Inside a vacuum furnace, each heater lead must be joined to a feedthrough pin so that it can be undone again. 240 joints a year.

- Datum: the pin's end, with z towards the heater. Pin and lead are both 2.4 mm across and in line; the lead starts at z = 1 mm.
- The lead arrives from the front together with three others, on a furnace head that is slid in as one piece.
- A ceramic plate lies at z = -7.7 mm, and the lead's insulating tube begins at z = 8.5 mm.
- The neighbouring pin, of opposite polarity, is 8 mm away; keep at least 1 mm between the joints.
- Screws can be reached only from the side.
- Up to 30 A, through many heating cycles in ultra-high vacuum. No trapped gas.

A sleeve with two set screws joins pin and lead and comes apart from the side. It is turned from molybdenum, which conducts well and stands the heat, and it takes molybdenum screws, so sleeve and screws grow alike and the clamping does not slacken.

The sleeve is 16 mm long and fills the space between plate and insulator with 0.2 mm to spare. Pin and lead each enter by 7.5 mm, with an M2 screw over each, 4 mm from the middle. The 2.5 mm bore leaves 0.1 mm of play.

At 6.5 mm outside, the wall is 2 mm, enough for five turns of thread, and neighbouring sleeves stay 1.5 mm apart. The front of the bore opens to a 4 mm cone that catches the lead as the head slides in. The screw holes run through both walls, which makes them easy to tap and vents the bore.

The part in FreeCAD (millimetres):

```python
"""Power barrel. The origin is its middle, 0.5 mm in front of the pin's end; z points towards the heater."""

import FreeCAD as App
import Part
from FreeCAD import Vector

SLIP = 0.1  # play on the diameter of what slips together
PIN_D = 2.4
BARREL_D, BARREL_L, BARREL_MOUTH, BARREL_SCREW, BARREL_SCREW_Z = 6.5, 16, 4, 2, 4


def cross_hole(d, z, r0, r1):
    return Part.makeCylinder(d / 2, r1 - r0, Vector(r0, 0, z), Vector(1, 0, 0))


def countersink(d, z):
    return Part.makeCone(0, d / 2, d / 2, Vector(0, 0, z - d / 2))


pin_d = PIN_D

barrel = Part.makeCylinder(BARREL_D / 2, BARREL_L, Vector(0, 0, -BARREL_L / 2))
barrel = barrel.cut(Part.makeCylinder((pin_d + SLIP) / 2, BARREL_L + 2, Vector(0, 0, -BARREL_L / 2 - 1)))
barrel = barrel.cut(countersink(BARREL_MOUTH, BARREL_L / 2))
for z in (-BARREL_SCREW_Z, BARREL_SCREW_Z):
    barrel = barrel.cut(cross_hole(BARREL_SCREW, z, -BARREL_D, BARREL_D))

result = barrel.removeSplitter()
Part.show(result)
```
